- Where a hollow side bar of an underwater vehicle is screwed to a flat arm, this piece takes the clamping force so that the bar keeps its shape.
- Bar: 15.875 mm high, walls 1.6, its underside 6.2 above the arm's top face. The upper wall has a 6.6 hole; the lower wall may be opened to suit.
- Screw: M6, from above through bar and arm, with a lock nut below. Allow 6 kN of tension.
- Wet use, next to aluminium.
- Eight a year, four in each vehicle.

If the screw pulled on both walls of the bar, it would draw them together. The sleeve therefore goes through the lower wall and stands directly between the arm and the inside of the upper wall. Its length follows: 6.2 + 15.875 − 1.6 = 20.5.

The bore is 6.6 for the M6 screw and the outside 12, which leaves 61 mm² of metal at the chamfered ends: 6,000 / 61 = 98 MPa, well within 6061. It is turned from bar of that alloy, the same metal as arm and bar, so that they don't corrode each other. Both outer edges have a 0.5 chamfer, which helps it into the bar's lower hole.

The model, in CadQuery:

```python
"""Bar sleeve."""

import cadquery as cq

CLEAR = {3: 3.4, 4: 4.5, 5: 5.5, 6: 6.6}  # ISO 273 clearance holes
SPACER_D = 12
SLEEVE_L = 20.5

result = (
    cq.Workplane("XY")
    .circle(SPACER_D / 2)
    .extrude(SLEEVE_L)
    .edges("%CIRCLE")
    .chamfer(0.5)
    .faces(">Z")
    .workplane()
    .hole(CLEAR[6])
)
```
